When the survey skid is fitted, the vehicle needs extra lift on each side: at least 6 kg a side, down to 300 m. The pieces come off again with the skid, so 80 a year must go on and off on deck.

Datum: the flat outer face of the vehicle's side wall, amidships, at the underside of the deck. Below this level the wall is open for the thrusters and must stay so.

The wall runs from 503 mm ahead of amidships to 500 mm aft. The wall ends in a handrail, with its underside 138 mm and its top 165 mm above datum; over the last 115 mm aft the top slopes down by some 42 mm, and over the foremost 203 mm by some 11 mm towards the bow. Cable ties, 4.8 x 1.4 mm, can go round it at 265 and 20 mm ahead of amidships and 345 mm aft. Two steel straps come out at datum level, 265 mm ahead and 345 mm aft, each with an M5 screw 31 mm outboard of the wall. The container leaves 125 mm outboard. Expect knocks against quay walls.

Lift at depth means rigid foam. At 250 kg/m3, 6 kg takes 7.7 litres. The block is 910 mm long, 165 mm high and 62 mm thick: 9.3 litres and 7.2 kg of lift, in half of the width allowed.

It starts at datum level, so the thruster opening stays free, and ends flush with the handrail. It reaches from 410 mm ahead of amidships to the wall's aft end; only where the wall slopes down does it stand above it: over the last 115 mm, and by up to 6 mm over the block's first 110 mm.

Three 6 mm holes run through it just under the handrail. A cable tie through each holds block and rail together. Ties alone would let the foot swing outward, so two bonded M5 inserts, 12 x 18 mm, take the strap screws from below. They sit in the middle of the thickness, with 25 mm of foam on each side.

The block is routed from both faces. Edges rounded to 5 mm and a coat of paint help the foam to take knocks.

CAD program (OpenSCAD, mm):

```openscad
// Side block. X = 0 is the middle of its thickness, 31 mm outboard of the datum; Y runs aft from amidships, Z up from the datum.
// FRAME_TOP and BLOCK_BOTTOM are heights over a level 592 mm below the datum.

$fn = 96;
eps = 0.01;

POINT = 118; // drill point angle

FRAME_TOP = 757;
HANDRAIL = 27;
BLOCK_T = 62;
BLOCK_Y = [-410, 500];
BLOCK_BOTTOM = 592;
BLOCK_EDGE = 5;
BLOCK_TIES_Y = [-265, -20, 345];
TIE_T = 1.4;
STRAPS_Y = [-265, 345];
INSERT_D = 12;
INSERT_L = 18;

BLOCK_H = FRAME_TOP - BLOCK_BOTTOM;
BLOCK_R = 8; // corner radius


// A disc across the block's thickness, with rounded rims.
module corner() {
    rotate([0, 90, 0])
        rotate_extrude()
            intersection() {
                offset(r = BLOCK_EDGE) offset(delta = -BLOCK_EDGE)
                    square([2 * BLOCK_R, BLOCK_T], center = true);
                translate([0, -BLOCK_T])
                    square([2 * BLOCK_R, 2 * BLOCK_T]);
            }
}


module slab() {
    hull()
        for (y = [BLOCK_Y[0] + BLOCK_R, BLOCK_Y[1] - BLOCK_R], z = [BLOCK_R, BLOCK_H - BLOCK_R])
            translate([0, y, z]) corner();
}


// A drilled hole, going up from its mouth at the origin.
module drill(d, depth) {
    r = d / 2;
    rotate_extrude()
        polygon([[0, -eps], [r, -eps], [r, depth], [0, depth + r / tan(POINT / 2)]]);
}


difference() {
    slab();

    for (y = BLOCK_TIES_Y)
        translate([BLOCK_T / 2, y, FRAME_TOP - HANDRAIL - TIE_T - BLOCK_BOTTOM])
            rotate([0, -90, 0])
                drill(6, BLOCK_T + 1);

    for (y = STRAPS_Y)
        translate([0, y, 0])
            drill(INSERT_D, INSERT_L);
}
```
